When a neck-traction winch runs free, slack cord must not drop over the flanges of its drum. Design the piece that prevents this on one side of the drum; one stands on each side, so 400 are needed a year. The drum's axis is level, 81 mm above the flat top of a 40 mm wide steel tube that runs parallel to it, centred below, and both pieces must find room on that tube. The flanges are 50 mm in diameter and 38 mm apart over their outer faces. The 3 mm cord leaves level from the top of the drum, with its underside 15 mm above the axis, and must not touch the piece. It carries no steady load and works in a dry cabinet.

The gap beside the flange must be smaller than the 3 mm cord. I put an upright leaf 1 mm from the flanges at the height of the axis, where every slack turn would have to pass. It is 42 mm wide, so it covers both flanges with 2 mm to spare at each end.

The leaf is 91 mm high. It ends 10 mm above the axis and 5 mm below the outgoing cord.

A 26 mm foot turns in under the drum. It lies on 18 mm of the tube and stops 2 mm short of the middle, so the opposite foot has its own place. The foot is welded down. A bend that is 1° out moves the leaf 1.4 mm at the height of the axis, which is more than the gap. So once the drum is in, the leaf is bent by hand until a 1 mm feeler gauge just passes between it and both flanges.

With no working load, 2 mm DC01 is stiff enough. The piece is laser-cut and bent once, with a 2 mm inner radius. It needs no holes, and is coated with the frame.

The part in OpenSCAD (millimetres):

```openscad
// Drum guard.

$fn = 96;

TUBE = 40;
BASE_TOP = 130;
DRIVE_AXIS = 41;
DRUM_W = 32;
WINCH_Z = BASE_TOP + TUBE + DRIVE_AXIS;

function arc(centre, r, from, to, n = $fn / 4) =
    [for (i = [0:n]) let (a = from + (to - from) * i / n)
        centre + r * [cos(a), sin(a)]];

// An angle whose outer corner is the origin.
module l_fold(base, height, t, width) {
    r = t;  // inside of the bend
    centre = [r + t, r + t];

    rotate([90, 0, 0])
        linear_extrude(width, center = true)
            polygon(concat(
                [[0, height]],
                arc(centre, r + t, 180, 270),
                [[base, 0], [base, t]],
                arc(centre, r, 270, 180),
                [[t, height]]
            ));
}

module drum_guard() {
    l_fold(26, WINCH_Z - BASE_TOP + 10, 2, DRUM_W + 10);
}

drum_guard();
```
